- This part closes the underside of a 56 L barrel for water-borne paint and putty, and holds the barrel down.
- Datum: the barrel's axis and the flat steel floor it stands on. Angles run from the robot's left towards its rear.
- The barrel's shell, 383 mm outside and 1.5 mm thick, stands on top and must be joined tight.
- The floor supports the whole underside. It has two M6 threads at radius 213.5 mm, at 20° and 150°.
- The operator frees the barrel by hand and slides it out to the rear for cleaning.
- Room: from 15 mm ahead of the axis forwards, a table's legs and feet leave 200 mm to each side. Behind them, a dust bin leaves 205 mm on the right.
- Wet, scrubbed often.
- 100 a year.

Paint contact and scrubbing call for stainless steel, so the bottom is 304, laser-cut flat. The floor carries the weight, so the sheet needs no bending strength. It is 1.5 mm thick like the shell, and the two heat evenly in the weld.

The disc is 391 mm across. That leaves a 4 mm ledge round the shell for an outside weld and keeps the inside free of a lip that would hold putty.

Two round ears, 44 mm wide, carry 6.6 mm holes over the floor's threads. Each hole centre lies 22 mm outside the shell, which gives fingers room to turn a thumb screw. The disc's 195.5 mm radius passes between the table's feet, and both ears lie behind them, so nothing catches on the way out. The right ear reaches 198 mm sideways and clears the bin by about 7 mm.

CAD program (FreeCAD, mm):

```python
"""Barrel bottom."""

import math

import FreeCAD as App
import Part
from FreeCAD import Vector

CLEAR = {3: 3.4, 4: 4.5, 5: 5.5, 6: 6.6, 8: 9, 10: 11, 12: 13.5}
BARREL_D = 383
BARREL_T = 1.5
BARREL_EARS = (20, 150)


def polar(r, angle):
    return Vector(r * math.cos(math.radians(angle)), r * math.sin(math.radians(angle)), 0)


BARREL_FEET = [polar(BARREL_D / 2 + 22, angle) for angle in BARREL_EARS]

bottom = Part.makeCylinder((BARREL_D + 8) / 2, BARREL_T)
ears = [Part.makeCylinder(44 / 2, BARREL_T, polar(BARREL_D / 2 + 12, angle)) for angle in BARREL_EARS]
bottom = bottom.multiFuse(ears).removeSplitter()
for foot in BARREL_FEET:
    bottom = bottom.cut(Part.makeCylinder(CLEAR[6] / 2, BARREL_T, foot))

result = bottom.removeSplitter()
Part.show(result)
```
